This nut clamps a radiator connector to a valve outlet and is undone whenever the radiator comes off. Distances run from the valve's outlet face, positive toward the radiator.
- Valve: G3/4 outside thread from −7.7 to 0 mm, its first 1.2 mm chamfered. The valve's own body begins at −8.8 mm.
- Connector: a 23.8 mm collar whose back face is at +2.5 mm, then a 20.955 mm threaded shank over which the nut must slide.
- The shank's thread starts at +14.3 mm and must stay free.
- 30 mm spanner.
- Load: 10 bar on a 19.5 mm seal, about 300 N, plus tightening.
- Visible in a living room; water to 120 °C.
- Yearly need: 100,000.

A hexagonal cup with a shoulder does the job, and hot forging gives that shape with little to cut away. I use CW617N brass, nickel-plated because it is seen. The die asks for 1.1° of draft, so the flats go from 30 mm at the open end to about 29.5 mm, and the corners are rounded to 3 mm.

The hole is 21.5 mm: it slides over the shank and leaves a bearing ring of 82 mm² on the collar, loaded to 3.6 MPa by the water. The shoulder behind it is 3.2 mm thick.

The thread is 6.5 mm long and ends in a 3 mm relief, so the tool runs out before the shoulder. About three full turns engage. The spanner size leaves little metal outside G3/4: over the relief the flats have about 1.4 mm of wall.

The model, in FreeCAD:

```python
"""Union nut.

Z runs from the nut's open end toward the radiator; the valve's outlet face is at z = 7.
OUTLET_X and NUT_X are the places of that face and of the open end along the pipe, from the valve's centre.
"""

import math

import FreeCAD as App
import Part
from FreeCAD import Vector

UNION = (26.441, 1.814, 24.3)  # ISO 228: G3/4
EDGE = 0.3  # small chamfers
OUTLET_X = 29
HEX_CORNER_R = 3
NUT_X, NUT_AF, NUT_L, NUT_FACE_D = 22, 30, 12.7, 29
NUT_DRAFT = 1.1  # for the forging die
NUT_RELIEF_D, NUT_RELIEF, NUT_HOLE_D = 26.8, 3, 21.5
TAIL_COLLAR = 2.5
NUT_SHOULDER = OUTLET_X + TAIL_COLLAR - NUT_X
NUT_CHAMFERS = [(NUT_FACE_D / 2, 0), (NUT_FACE_D / 2 + 3, 3), (NUT_FACE_D / 2 + 3, NUT_L - 1.5), (NUT_FACE_D / 2, NUT_L)]


def revolved(points):
    """The solid between an outline and its axis."""
    ends = [(0, points[-1][1]), (0, points[0][1])]
    outline = [Vector(r, 0, z) for r, z in points + ends + points[:1]]
    face = Part.Face(Part.makePolygon(outline))
    return face.revolve(Vector(0, 0, 0), Vector(0, 0, 1), 360)


def polar(r, angle):
    """The point at a radius and an angle in degrees."""
    a = math.radians(angle)
    return Vector(r * math.cos(a), r * math.sin(a), 0)


def hexagon(z):
    """The nut's rounded outline at height z, drawn in by the draft."""
    r = HEX_CORNER_R - z * math.tan(math.radians(NUT_DRAFT))
    centre_r = (NUT_AF / 2 - HEX_CORNER_R) / math.cos(math.radians(30))
    arcs = []
    for a in range(30, 390, 60):
        centre = polar(centre_r, a) + Vector(0, 0, z)
        arcs.append(Part.Arc(centre + polar(r, a - 30), centre + polar(r, a), centre + polar(r, a + 30)))
    edges = []
    for arc, following in zip(arcs, arcs[1:] + arcs[:1]):
        edges.append(arc.toShape())
        edges.append(Part.LineSegment(arc.EndPoint, following.StartPoint).toShape())
    return Part.Wire(edges)


bore = revolved([
    (UNION[0] / 2 + EDGE, 0),
    (UNION[0] / 2, EDGE),
    (UNION[0] / 2, NUT_SHOULDER - NUT_RELIEF),
    (NUT_RELIEF_D / 2, NUT_SHOULDER - NUT_RELIEF),
    (NUT_RELIEF_D / 2, NUT_SHOULDER),
    (NUT_HOLE_D / 2, NUT_SHOULDER),
    (NUT_HOLE_D / 2, NUT_L),
])

nut = Part.makeLoft([hexagon(0), hexagon(NUT_L)], True, True)
nut = nut.common(revolved(NUT_CHAMFERS)).cut(bore)

result = nut
Part.show(result)
```
